This is the body of a vacuum gripper for cartons up to 15.5 kg: it holds the suction cups and is itself the vacuum chamber, at 0.8 bar below the air outside. Light weight counts. 120 a year.

Take the body's centre as datum, x along it.
- Below: 27 cups, nine along x at 37.5 mm and three across at 45, each with a G1/8 thread 6 mm long.
- Above: a mounting plate on four M6 at 120 × 72 mm, and an air valve on two M6 56 mm apart, centred at x = −122 and 36 mm to one side. Either may still move along x. A G1/8 vacuum switch sits at x = −125 on the centreline.
- Both ends: a cover 130 × 56 mm with a gasket, on four M5 at 113 × 42.
- Inside, along the middle: an ejector barrel 21 mm across.

The smallest carton top is 266 × 460 mm.

Chamber, nut slots and screw corners are the same all along the body, so one extruded section in 6063-T6 gives them all. It is 130 × 56 mm, cut to 320 mm, then drilled, tapped and anodised. A year takes only about 40 m, but milling a closed chamber from solid isn't practical.

The floor is 6 mm thick, which gives each cup's thread its full length. Under vacuum the 100 mm wide floor sees about 11 MPa, or 15 between the cup holes.

Two T-slots run along the top, 72 mm apart. They take the plate's and the valve's nuts anywhere along the body, and 5.5 mm of metal below keeps them out of the vacuum.

The chamber is stepped: it leaves solid corners for the M5 threads, yet its floor is just wide enough for the outer cups to open into it. Two shallow grooves run along each side.

The model, in FreeCAD:

```python
"""Gripper profile."""

import FreeCAD as App
import Part
from FreeCAD import Vector

PITCH = {3: 0.5, 4: 0.7, 5: 0.8, 6: 1, 8: 1.25, 12: 1.75, 16: 2}
G18 = 9.73  # pipe thread G1/8
GRIP_L = 320
GRIP_W = 130
GRIP_H = 56
GRIP_WALL = 6
GRIP_PORT = (113, 42)
GRIP_PLATE_SCREWS = (120, 72)
CUPS = (9, 3)
CUP_PITCH = (37.5, 45)
SWITCH_X = -125
X, Z = Vector(1, 0, 0), Vector(0, 0, 1)


def drill(shape, places, d, depth, tap, tap_depth):
    """Like holes, each with its mouth and direction."""
    shape = shape.cut([Part.makeCylinder(d / 2, depth, at, way) for at, way in places])
    return shape.cut([Part.makeCylinder(tap / 2, tap_depth, at, way) for at, way in places])


def tapped(shape, places, m, depth):
    core = round((m - PITCH[m]) * 10 + 0.01) / 10
    return drill(shape, places, core, depth + 3.5 * PITCH[m], m, depth)


def pipe_threads(shape, places, wall):
    return drill(shape, places, 8.8, wall + 3, G18, wall + 2)


def gripper_section():
    """Outline and vacuum chamber of the extrusion: two T-slots on top, two grooves in each side."""
    w, h, wall, slot = GRIP_W / 2, GRIP_H / 2, GRIP_WALL, GRIP_PLATE_SCREWS[1] / 2
    half = [(w - 1, -h), (w, 1 - h), (w, -14), (w - 1.5, -14), (w - 1.5, -11), (w, -11), (w, 3), (w - 3, 3), (w - 3, 9), (w, 9), (w, h - 1), (w - 1, h),
            *[(slot + u, h - v) for u, v in ((3.3, 0), (3.3, 2.5), (6.5, 2.5), (6.5, 8.5), (-6.5, 8.5), (-6.5, 2.5), (-3.3, 2.5), (-3.3, 0))]]
    room = [(w - 15, wall - h), (w - 15, 12 - h), (w - 13, 14 - h), (w - wall, 14 - h), (w - wall, h - 14), (slot - 8, h - 14), (slot - 11, h - 11), (slot - 11, h - wall)]
    return [points + [(-u, v) for u, v in points[::-1]] for points in (half, room)]


def extrusion(points):
    corners = [Vector(-GRIP_L / 2, u, v) for u, v in points]
    return Part.Face(Part.makePolygon(corners + corners[:1])).extrude(X * GRIP_L)


def cup_places():
    return [(Vector((i - (CUPS[0] - 1) / 2) * CUP_PITCH[0], (j - (CUPS[1] - 1) / 2) * CUP_PITCH[1], -GRIP_H / 2), Z) for i in range(CUPS[0]) for j in range(CUPS[1])]


def end_places():
    return [(Vector(way * GRIP_L / 2, i * GRIP_PORT[0] / 2, j * GRIP_PORT[1] / 2), X * -way) for way in (-1, 1) for i in (-1, 1) for j in (-1, 1)]


outer, room = gripper_section()
profile = extrusion(outer).cut(extrusion(room))
profile = pipe_threads(profile, cup_places() + [(Vector(SWITCH_X, 0, GRIP_H / 2), Z * -1)], GRIP_WALL)
profile = tapped(profile, end_places(), 5, 12)

result = profile
Part.show(result)
```
